This part closes the top of a robot's hull over the electrics and comes off for service. With x from the centre line and y forward from the machine's middle, the hull's rim is 340 mm wide and ends at y 610; the plate under the water cannon has its front edge at y 200 and stands higher. The rim has eight M6 threads, cut right through into the hull, at x ±153 and y 218, 344, 470 and 596, round an opening from x -142 to 142 and y 228 to 588. Foam 2 mm thick when squeezed, with a spacer at each screw, lies between. On top sits a cable hood, open below, with walls 4 to 5 mm thick and an outline from x -95 to 95 and y 207 to 556; lamp, camera and sensor cables pass from it into the hull. Hose jets strike from all sides. Yearly need: 25.

A lid that must seal against foam should be flat and light, so this is a 3 mm sheet of 5052, 340 × 408 mm, laser-cut and deburred. The hood is welded on before coating, so the deck itself needs only the seal on the rim and sealant at its eight screws.

The rear edge lies at y 202, 2 mm clear of the cannon's plate. The other three edges are flush with the hull.

The opening for the cables is 160 × 304 mm, from y 232 to 536. It stays inside the hood's walls by 11 mm at the sides, 21 mm behind and 15 mm in front, so every wall stands on solid sheet with room for its weld. Its corners are rounded by 10 mm.

Screws in eight 6.6 mm holes, 126 mm apart along each side, press the sheet down on the spacers, which set the foam's squeeze. The foam can't stop water that creeps under a screw's head and down its thread into the hull, so each screw is bedded in sealant, afresh each time the deck has been off.

The model, in CadQuery:

```python
"""Front deck."""

import cadquery as cq

CLEAR = {3: 3.4, 4: 4.5, 5: 5.5, 6: 6.6, 8: 9, 10: 11, 16: 18}
SIDES = (-1, 1)  # left, right
HULL_X = 170
HULL_FRONT = 610
DECK_HOLES = [(s * 153, y) for s in SIDES for y in (218, 344, 470, 596)]
DECK_T = 3
DECK_BACK = 202
HOOD_FRONT = 556


def panel(x0, x1, y0, y1, r):
    return (
        cq.Workplane("XY")
        .center((x0 + x1) / 2, (y0 + y1) / 2)
        .rect(x1 - x0, y1 - y0)
        .extrude(DECK_T)
        .edges("|Z")
        .fillet(r)
    )


deck = (
    panel(-HULL_X, HULL_X, DECK_BACK, HULL_FRONT, 3)
    .cut(panel(-80, 80, 232, HOOD_FRONT - 20, 10))
    .cut(cq.Workplane("XY").pushPoints(DECK_HOLES).circle(CLEAR[6] / 2).extrude(DECK_T))
)

result = deck
```
